- Closes the rear end of a self-driving stacker near the floor. This end leads in travel, so it meets obstacles first.
- Datum: mast front x = 0, +x ahead; z from the floor.
- Joins two side panels, 6.35 thick, outer faces y = ±400, rear edges x = -435, lower edges z = 35.
- Two castors swivel inside, 97 mm radius about x = -520, y = ±285.
- Castor shelves weld to its inside at z = 166 to 178, from x = -606 forward.
- Safety scanners look out level at z = 152 all round the rear, behind x = -612; a hood begins above them at z = 164.
- Right side: an oil tank with its bottom at z = 196 must stay in reach.
- Left side: a cover's lower edge lies at z = 464.
- Must stay within x = -800. 100 trucks a year.

One strip of 6.35 mm S235, as thick as the panels it joins, goes round the whole rear. It is laser cut flat, then rolled: 160 mm radius at the corners and a 1,000 mm bow across the back, which ends at x = -744. There are no sharp corners to catch a rack or a shin, and the castors keep 12 mm at the sides.

The upper edge has three heights, each set by a neighbour:

- Across the rear it stops at 140 mm, 12 mm under the scanners' beams.
- On the right it stands at 205 mm. That leaves 27 mm above the castor shelf for its weld and keeps the tank open to the hand.
- On the left it rises to 462 mm, 2 mm under the cover.

The steps lie at x = -612, just behind the castor shelves, and are cut square to the skin. The lower edge follows the panels at 35 mm. The edges are broken on the grinder, since hands reach them.

The part in build123d (millimetres):

```python
"""Skirt."""

import math
from build123d import *

PLATE_6 = 6.35
HALF_WIDTH, SILL_Z, DECK_Z = 400, 35, 800
PANEL_X = -435
SKIRT_CORNER_X, SKIRT_TIP_X, SKIRT_CORNER_R, SKIRT_BOW_R = -678, -770, 160, 1000
SKIRT_STEP_X, SKIRT_REAR_Z, SKIRT_NEAR_Z, SKIRT_FAR_Z = -612, 140, 205, 462
SKIRT_CENTRE = (SKIRT_CORNER_X + SKIRT_CORNER_R * math.tan(math.atan2(HALF_WIDTH, SKIRT_CORNER_X - SKIRT_TIP_X) / 2), HALF_WIDTH - SKIRT_CORNER_R)


def outline(*corners, on=Plane.XY):
    """A closed sketch through corners (x, y) or (x, y, radius)."""
    with BuildSketch(on) as sketch:
        Polygon(*[c[:2] for c in corners], align=None)
        for c in corners:
            if len(c) > 2:
                fillet(sketch.vertices().sort_by_distance((c[0], c[1], 0))[0], c[2])
    return sketch.sketch


def mirrored(*corners):
    """The corners, then their mirror images across the x axis."""
    return [*corners, *[(c[0], -c[1], *c[2:]) for c in corners[::-1] if c[1]]]


def oblong(x0, x1, y0, y1, r=0, on=Plane.XY):
    return outline(*[(x, y, r) if r else (x, y) for x, y in ((x0, y0), (x1, y0), (x1, y1), (x0, y1))], on=on)


def beside(path, gap):
    """The path moved to its left by gap; corner radii follow."""
    ways = [(Vector(*b[:2]) - Vector(*a[:2])).normalized() for a, b in zip(path, path[1:])]
    moved = []
    for c, a, b in zip(path, [ways[0], *ways], [*ways, ways[-1]]):
        p = Vector(*c[:2]) + Vector(-a.Y - b.Y, a.X + b.X) * (gap / (1 + a.dot(b)))
        moved.append((p.X, p.Y, c[2] - math.copysign(gap, a.cross(b).Z)) if len(c) > 2 else (p.X, p.Y))
    return moved


def folded(path, thickness, on=Plane.XY):
    """The section of a bent sheet that lies to the left of path."""
    return outline(*path, *beside(path, thickness)[::-1], on=on)


def level(z):
    return Plane.XY.offset(z)


SKIRT_PATH = [(PANEL_X, HALF_WIDTH), (SKIRT_CORNER_X, HALF_WIDTH, SKIRT_CORNER_R), (SKIRT_TIP_X, 0, SKIRT_BOW_R), (SKIRT_CORNER_X, -HALF_WIDTH, SKIRT_CORNER_R), (PANEL_X, -HALF_WIDTH)]


def skirt_y(x):
    """Half the width over the skirt at x."""
    return SKIRT_CENTRE[1] + math.sqrt(SKIRT_CORNER_R**2 - min(0, x - SKIRT_CENTRE[0]) ** 2)


x, y = SKIRT_CENTRE
beyond = (2 * SKIRT_STEP_X - x, 2 * skirt_y(SKIRT_STEP_X) - y)
with BuildPart() as skirt:
    extrude(folded(SKIRT_PATH, PLATE_6, level(SILL_Z)), SKIRT_FAR_Z - SILL_Z)
    extrude(outline(*mirrored((x, y), beyond, (SKIRT_TIP_X, beyond[1])), on=level(SKIRT_REAR_Z)), DECK_Z, mode=Mode.SUBTRACT)  # low under the hood
    extrude(oblong(SKIRT_TIP_X, 0, -2 * HALF_WIDTH, 0, on=level(SKIRT_NEAR_Z)), DECK_Z, mode=Mode.SUBTRACT)  # low on the right, to leave the oil tank in reach

result = skirt.part
```
